A folding drone arm is held open by a shaft that turns a quarter turn by hand into a notch in the arm's root. Please design that shaft. Origin on its axis midway between the fork's lugs, z along it, x outward along the arm.

The lugs have 16 mm bores and reach from z = ±21.1 to ±30. Between them the arm's 16 mm round notch bears on the shaft's inboard side (x < 0), and must come free after 90°. The arm may stop slightly short of home, and the shaft should draw it in.

Above z = 30 sits a lever with a 12 mm bore and a 4 mm cross pin at z = 34.5, which lies along y when locked. It must lift 3.5 mm on the shaft and still turn it. A spring holds it down, under a washer with an M5 screw at z = 52.

At peak thrust the arm pulls with 5.9 kN, about 6 mm inside one lug. Rain and dirt; 800 a year.

To let the notch go after a quarter turn, the shaft is a half round between the lugs and fully round inside them. The pull bends it by 5.9 kN x 6 mm x 36/42, about 30 N m. The half round's 92 mm³ puts that at about 330 MPa, too much for soft stainless. It is therefore turned and milled from 420 bar already hardened to 34 HRC, which also resists rust and wear. Hardened after milling, the half round would warp and could bind in the lugs, where it has only 0.03 mm of play. Where the half round meets the full section, 2 mm radii soften the step.

The flanks are flattened 6.5 mm from the axis. The leading one works as a ramp that pulls a slightly open arm home.

A 22 mm head bears under one lug. At the other end a 12 mm stem carries the lever. Its cross slot is 4.1 mm wide and long enough for the 3.5 mm lift, so the pin slides but still turns the shaft. An M5 thread in the stem's end holds the spring's washer.

CAD program (CadQuery, mm):

```python
"""Lock shaft. Half round between the lugs: the round half lies in the arm's notch, and a quarter turn takes it out. The flat on the leading edge draws a slipped arm home."""

import math
import cadquery as cq

PITCH = {3: 0.5, 4: 0.7, 5: 0.8, 6: 1, 8: 1.25, 12: 1.75, 16: 1, 24: 1.5}  # M16 and M24 are fine threads
TAP_DRILL = {3: 2.5, 4: 3.3, 5: 4.2, 6: 5, 8: 6.8}
LEAD = 0.5  # lead-in of bores and shafts
DOWEL_FREE = 0.1
LOCK_D = 16
FORK_H = 60
FORK_GAP = 42.2
STOP_D = 4
LIFT = 3.5
RAMP = 1.5
LOCK_FILLET = 2
LEVER_PIN_Z = 34.5
STEM_D = 12
STEM_TOP = 52
STEM_THREAD = 8
LOCK_HEAD_D = 22
HEAD_T = 2.5


def turned(profile):
    """A solid of revolution about Z from (radius, z) corners."""
    return cq.Workplane("XZ").polyline(profile).close().revolve(360, (0, 0, 0), (0, 1, 0))


def tapped(size, depth):
    """A blind tapped hole: the thread, the core three pitches further, and the drill's point."""
    core, end = TAP_DRILL[size] / 2, depth + 3 * PITCH[size]
    return turned([(0, 0), (size / 2, 0), (size / 2, -depth), (core, -depth), (core, -end), (0, -end - core * math.tan(math.radians(20)))])


LIFT_SLOT = (LEVER_PIN_Z - 0.3, LEVER_PIN_Z + LIFT - DOWEL_FREE / 2)  # the centres of its ends

r, stem, seat, shoulder = LOCK_D / 2 - 0.015, STEM_D / 2 - 0.025, -FORK_H / 2, FORK_H / 2 - 0.5
shaft = turned([(0, seat - HEAD_T), (LOCK_HEAD_D / 2 - LEAD, seat - HEAD_T), (LOCK_HEAD_D / 2, seat - HEAD_T + LEAD), (LOCK_HEAD_D / 2, seat), (r, seat), (r, shoulder - LEAD), (r - LEAD, shoulder),
                (stem, shoulder), (stem, STEM_TOP - LEAD), (stem - LEAD, STEM_TOP), (0, STEM_TOP)])

for turn, flat in ((0, 0), (90, LOCK_D / 2 - RAMP), (-90, LOCK_D / 2 - RAMP)):
    shaft = shaft.cut(
        cq.Workplane("XY")
        .box(LOCK_D, 2 * LOCK_D, FORK_GAP)
        .edges("|Y")
        .fillet(LOCK_FILLET)
        .translate((flat + LOCK_D / 2, 0, 0))
        .rotate((0, 0, 0), (0, 0, 1), turn)
    )

slot = (
    cq.Workplane("XZ")
    .center(0, sum(LIFT_SLOT) / 2)
    .slot2D(LIFT_SLOT[1] - LIFT_SLOT[0] + STOP_D + DOWEL_FREE, STOP_D + DOWEL_FREE, 90)
    .extrude(STEM_D, both=True)
)
shaft = shaft.cut(slot).cut(tapped(5, STEM_THREAD).translate((0, 0, STEM_TOP)))

result = shaft
```
